If the exhaust of a nitriding furnace is blocked, a relief valve on the lid must let the whole purge out, 6 m³/h of nitrogen measured cold but perhaps at 580 °C; the valve opens at 35 mbar and the retort may see 42. This part leads the gas from the lid's hot dish up to the valve's socket, on an upright line 320 mm from the lid's axis: counted from the dish's top, the dish is 8 mm thick with a Ø27.1 mm hole, a hood lies 114 mm below, the cold top plate has a Ø40.2 mm hole from 200 to 206 mm, and the socket, bored 20 mm, has a Ø27.1 mm recess from 211 to 216 mm. Sixty are made a year, and each must let the dish move 3.2 mm outward under the top plate.

A relief path must not throttle its own valve, so the bore comes first. At 20.5 mm it is no narrower than the socket's 20. Hot, the purge swells 2.9 times and runs at 6 x 2.9 / 3600 / 0.00033 = 15 m/s. That is a velocity pressure of 0.5 x 0.41 x 15² = 46 Pa, or 0.5 mbar of the 7 between the valve's opening and the retort's limit.

Pipe of 26.9 x 3.2 mm gives that bore and fits the holes in dish and socket. It is sawn to 230 mm, square at both ends, and reaches from 14 mm below the dish's top to the bottom of the socket's recess. The material is 316 because split ammonia stands in it hot.

Only the dish holds it. In the top plate's hole it has 6.6 mm all round, so the dish's 3.2 mm of growth doesn't bend it.

The part in build123d (millimetres):

```python
"""Relief stub. Its lower end lies on z = 0, which is 14 mm below the dish's top."""

from build123d import *

PORT_H = 30
PORT_LAP = 5
PORT_TOP = 1710
PORT_PIPE_Z = 1455
PORT_PIPE_L = PORT_TOP - PORT_H + PORT_LAP - PORT_PIPE_Z
RELIEF_PIPE_D = 26.9
RELIEF_BORE = 20.5
CUT = Mode.SUBTRACT
outer = RELIEF_PIPE_D / 2
inner = RELIEF_BORE / 2
height = PORT_PIPE_L

with BuildPart() as piece:
    with BuildSketch():
        Circle(outer)
        if inner:
            Circle(inner, mode=CUT)
    extrude(amount=height)

result = piece.part
```
